An encoder rides on a motor's shaft in its own bearings. Something must stop its frame from turning, yet let it follow the shaft, which can shift 0.35 mm along its axis. Any side force loads the encoder's small bearings, so keep the axial push under 1 N.

All fixings lie on one 66 mm circle round the shaft. The motor has two pads with M3 threads at 0 and 180°; the encoder frame has two 8 mm feet with M3 threads at 90 and 270°. Pads and feet face each other 0.3 mm apart, and the piece lies in that space. The frame must be adjustable by 5° each way about the shaft, to trim its signals. Inside 56 mm the space belongs to the encoder. Clean air, up to 100 °C. 4,000 a year.

A thin flat ring is stiff against turning and soft along the axis. I put it on the 66 mm fixing circle, 2.5 mm wide and 0.3 mm thick, in 301 spring strip.

Between fixings it forms four arms about 40 mm long. Treated as straight beams they give 12EI/L³, about 0.19 N/mm each, so a 0.35 mm shift takes some 0.3 N. The bending stress, 3Ehδ/L², is under 40 MPa, far below what would tire spring steel.

Lobes 8 mm wide surround the screws. Two plain 3.4 mm holes go to the encoder's feet. The two places on the motor's pads are curved slots that allow 5° each way. The lobes blend into the ring with 1.5 mm radii, because the bending is greatest there. The laser cuts it flat, with no forming.

The model, in CadQuery:

```python
"""Encoder tether. A ring with two holes for the encoder's feet and, across them, two slots that trim the pole signals."""

from math import cos, hypot, radians, sin
import cadquery as cq

CLEAR = {3: 3.4, 4: 4.5, 5: 5.5, 6: 6.6, 10: 11.0}
TETHER_T = 0.3
TETHER_W = 2.5
TETHER_LOBE = 8.0
TETHER_SWING = 5.0
FRAME_PCD = 66.0


def polar(radius, angle):
    return radius * cos(radians(angle)), radius * sin(radians(angle))


def circle_of(pcd, count, start=0.0):
    return [polar(pcd / 2, start + 360 * k / count) for k in range(count)]


FRAME_FEET = circle_of(FRAME_PCD, 2, 90)


def arc_slot(angle, width):
    """A round-ended slot along the pitch circle, centred on the angle."""
    mid, half = FRAME_PCD / 2, width / 2
    start, end = angle - TETHER_SWING, angle + TETHER_SWING
    start_tip = cq.Vector(*polar(mid, start)) + cq.Vector(*polar(half, start - 90))
    end_tip = cq.Vector(*polar(mid, end)) + cq.Vector(*polar(half, end + 90))
    return (
        cq.Workplane("XY")
        .moveTo(*polar(mid - half, start))
        .threePointArc(polar(mid - half, angle), polar(mid - half, end))
        .threePointArc((end_tip.x, end_tip.y), polar(mid + half, end))
        .threePointArc(polar(mid + half, angle), polar(mid + half, start))
        .threePointArc((start_tip.x, start_tip.y), polar(mid - half, start))
        .close()
        .extrude(TETHER_T)
    )


def on_ring_edge(edge):
    c = edge.Center()
    return abs(abs(2 * hypot(c.x, c.y) - FRAME_PCD) - TETHER_W) < 0.01


tether = (
    cq.Workplane("XY")
    .circle((FRAME_PCD + TETHER_W) / 2)
    .circle((FRAME_PCD - TETHER_W) / 2)
    .extrude(TETHER_T)
)
lobes = cq.Workplane("XY").pushPoints(FRAME_FEET).circle(TETHER_LOBE / 2).extrude(TETHER_T)
tether = tether.union(lobes)
for angle in (0, 180):
    tether = tether.union(arc_slot(angle, TETHER_LOBE))

tether = tether.edges("|Z").filter(on_ring_edge).fillet(1.5)

for angle in (0, 180):
    tether = tether.cut(arc_slot(angle, CLEAR[3]))
feet = cq.Workplane("XY").pushPoints(FRAME_FEET).circle(CLEAR[3] / 2).extrude(TETHER_T)
tether = tether.cut(feet)

result = tether
```
